Base of a desktop coin sorter; 20,000 a year. Millimetres, from the table under the machine's axis; angles from the front.
- Eight bins, 21° pitch: floors 22 high, radius 83.4 to 170.6, 3.76 apart. Coins total 90 N. Fingers need 15 under the bins' fronts.
- Inner wall on the deck: 2.9 screws at radius 76 (0°, ±55°) and 120 (±161°). Its tunnel roof, 56.5 high, has a groove 3 wide, 56.4 long, 2.5 deep, 119.3 back.
- Housing skirt, inner radius 131, 1° taper: 4.2 screws 15.5 high, at ±96° and 180°; the two at the sides run straight across the machine, not radially.
- Rubber feet: 15 across, 8 high, 2.9 screws.
- Power supply 78x51: two M3 threads, 55 apart fore and aft, 2 deep.
- Snap-in mains inlet: cut-out 47.5x27.5 in a 2 mm panel, centre 39.5 high, 120 back. Plug pull 50 N.
Burning drops mustn't fall through under the mains parts.

Mains parts stand on this piece, so it is moulded in flame-retardant ABS V0. The deck is 2.5 mm thick, with a skirt below it and a ring and radial ribs 11 mm deep to carry the bins.

The shelf ends at radius 152 mm, which leaves almost 19 mm of each bin's floor free for fingers. Guides 5 mm high fit between the bins with about 0.65 mm on each side, and a 6 mm high arc stops them at the rear.

The inlet panel stands between two cheeks. Its top edge reaches 2.2 mm into the tunnel's groove, so a pull on the plug is held above the cut-out as well as below.

Vents beside the power supply are slots only 1 mm wide. The 2.5 mm floor lets a 4 mm long M3 screw enter the supply by 1.5 mm, inside its 2 mm limit. Five feet spread the load, three of them under the shelf.

The part in CadQuery (millimetres):

```python
"""Base."""

from math import copysign, cos, radians, sin, tan
import cadquery as cq

WALL, DRAFT, GAP = 2.5, 1, 0.3  # all mouldings
BOSS_D = 6.5
PILOT_D = 2.3
M3_CLEAR_D = 3.4
BOTTOM = 8
DRUM_R = 133.5
SKIRT_SCREWS, SKIRT_SCREW_Z = (96, -96, 180), 15.5
SKIRT_PILOT_D = 3.3
SKIRT_PILOT_DEEP = 14
BINS = 8
BIN_PITCH = 21
BIN_R = (82, 172)
DECK, BASE_R, SHELF_R, SHELF_SPAN, BASE_RIB_H = 22, DRUM_R - WALL - 1, 152, 82, 11
FEET = [(135, 0), (135, 55), (110, 135), (110, -135), (135, -55)]
SUPPLY_SCREW_X = 27.5
INLET_X, INLET_Z, INLET_PANEL, INLET_CUT = 120, 39.5, 2, (27.5, 47.5)  # cut-out for a snap-in IEC 60320 C14 inlet
CHEEK_Y = 27.6
CHEEK_L = 16
STAND_SCREWS = [(76, 0), (76, 55), (120, 161), (120, -161), (76, -55)]
TUNNEL_TOP = 59
TONGUE_H = 2.5
INLET = cq.Plane((INLET_X, 0, INLET_Z), (tan(radians(DRAFT)), 0, 1), (1, 0, -tan(radians(DRAFT))))


def slope(angle):
    return tan(radians(angle))


def polar(r, angle, z=0):
    return cq.Vector(-r * cos(radians(angle)), -r * sin(radians(angle)), z)


def drum_r(z):
    return DRUM_R - (z - BOTTOM) * slope(DRAFT)


SKIRT_SEATS = [
    cq.Plane(polar(drum_r(SKIRT_SCREW_Z) - 0.7, a, SKIRT_SCREW_Z), (0, 0, 1), polar(1, 90 * round(a / 90)))
    for a in SKIRT_SCREWS
]


def turned(points, start=0, end=360):
    """A profile of (r, z) points, revolved between two angles."""
    body = cq.Workplane("XZ").polyline(points).close().revolve(end - start, (0, 0, 0), (0, 1, 0))
    return body.rotate((0, 0, 0), (0, 0, 1), 180 + start)


def cones(places, r0, r1, height):
    """Upright cones with radius r0 at the given places and r1 at their upper ends."""
    cone = cq.Solid.makeCone(r0, r1, height)
    return cq.Workplane("XY").pushPoints(places).eachpoint(lambda loc: cone.moved(loc), True)


def post(places, height, d=BOSS_D):
    """Drafted bosses whose tips, of diameter d, lie at the given places and look down."""
    return cones(places, d / 2, d / 2 + height * slope(DRAFT), height)


def pilot(places, depth):
    """The drafted holes for tapping screws."""
    return cones(places, PILOT_D / 2, PILOT_D / 2 - depth * slope(0.5), depth)


def rib(start, end, height, root=1.6, angle=0.6):
    """A rib that narrows as it rises or hangs by height."""
    run = end - start
    plane = cq.Plane(start + run * 0.5, run, (0, 0, copysign(1, height)))
    return cq.Workplane(plane).rect(run.Length, root).extrude(abs(height), taper=angle)


def base_plan(inset=0):
    a, b = polar(BASE_R, -SHELF_SPAN), polar(SHELF_R, -SHELF_SPAN)
    c, d = polar(SHELF_R, SHELF_SPAN), polar(BASE_R, SHELF_SPAN)
    plan = (
        cq.Workplane("XY", origin=(0, 0, BOTTOM))
        .moveTo(a.x, a.y)
        .lineTo(b.x, b.y)
        .threePointArc(polar(SHELF_R, 0), c)
        .lineTo(d.x, d.y)
        .threePointArc(polar(BASE_R, 180), a)
        .close()
    )
    return plan.offset2D(-inset, "intersection") if inset else plan


def reach(angle):
    return SHELF_R if abs(angle) < SHELF_SPAN else BASE_R


INLET_PANEL_H = TUNNEL_TOP - WALL - GAP - DECK


def inlet_panel():
    panel = cq.Workplane("XY", origin=(INLET_X, 0, DECK)).box(
        20, 2 * CHEEK_Y, INLET_PANEL_H + TONGUE_H, centered=(True, True, False)
    )
    return panel.intersect(cq.Workplane(INLET).rect(100, 100).extrude(-INLET_PANEL))


under = DECK - WALL
base = base_plan().extrude(DECK - BOTTOM, taper=DRAFT)
base = base.cut(base_plan(WALL).extrude(under - BOTTOM, taper=DRAFT))

# guides and stop for the bins
guides = [BIN_PITCH * (k - BINS / 2) for k in range(BINS + 1)]
for a in guides:
    base = base.union(rib(polar(BIN_R[0], a, DECK), polar(reach(a) - 2, a, DECK), 5, 2.4))
stop = [(BIN_R[0] - 0.6, DECK), (BIN_R[0] + 1.2, DECK), (BIN_R[0] + 1.1, DECK + 6), (BIN_R[0] - 0.5, DECK + 6)]
base = base.union(turned(stop, guides[0] - 2, guides[-1] + 2))

# ribs and bosses underneath
base = base.union(turned([(59.2, under), (59.3, under - BASE_RIB_H), (60.7, under - BASE_RIB_H), (60.8, under)]))
for a in (12, 38, 72, 115, 161, -161, -115, -72, -38, -12):
    base = base.union(rib(polar(60, a, under), polar(reach(a) - 1, a, under), -BASE_RIB_H))

feet = [polar(r, a, BOTTOM) for r, a in FEET]
base = (
    base.union(post(feet, under - BOTTOM, 15))
    .cut(cones(feet, 5.9, 5.7, under - BOTTOM))
    .union(post(feet, under - BOTTOM))
    .cut(pilot(feet, under - BOTTOM))
)
stand_screws = [polar(r, a, DECK - 10) for r, a in STAND_SCREWS]
base = base.union(post(stand_screws, 9)).cut(pilot(stand_screws, 10))

for a, seat in zip(SKIRT_SCREWS, SKIRT_SEATS):  # a pad for the housing's skirt, and a rib for its screw
    pad = [(BASE_R - 1, BOTTOM), *[(drum_r(z) - WALL - 0.1, z) for z in (BOTTOM, DECK)], (BASE_R - 1, DECK)]
    base = base.union(turned(pad, a - 2.5, a + 2.5))
    ends = [
        seat.toWorldCoords((0, 0, -depth)) + cq.Vector(0, 0, under - SKIRT_SCREW_Z)
        for depth in (4, SKIRT_PILOT_DEEP + 2)
    ]
    base = base.union(rib(*ends, SKIRT_SCREW_Z - 4 - under, 8.4))
for seat in SKIRT_SEATS:
    base = base.cut(cq.Workplane(seat).circle(SKIRT_PILOT_D / 2).extrude(-SKIRT_PILOT_DEEP))

# panel for the mains inlet, between two cheeks
base = base.union(inlet_panel())
for y in (CHEEK_Y, -CHEEK_Y):
    ends = cq.Vector(INLET_X - CHEEK_L, y, DECK), cq.Vector(INLET_X + 2, y, DECK)
    base = base.union(rib(*ends, INLET_PANEL_H, 2.4))
base = base.cut(cq.Workplane(INLET).box(*INLET_CUT, 3 * INLET_PANEL))

# holes for the power supply, and on both sides of it vents that are too narrow for burning drops
deck = cq.Workplane("XY", origin=(0, 0, DECK))
base = base.cut(
    deck.pushPoints([(SUPPLY_SCREW_X, 0), (-SUPPLY_SCREW_X, 0)]).circle(M3_CLEAR_D / 2).extrude(-WALL)
)
vents = cq.Workplane("XY", origin=(0, 0, DECK)).rarray(4, 74, 15, 2).rect(1, 16).extrude(-WALL)
base = base.cut(vents)

result = base
```
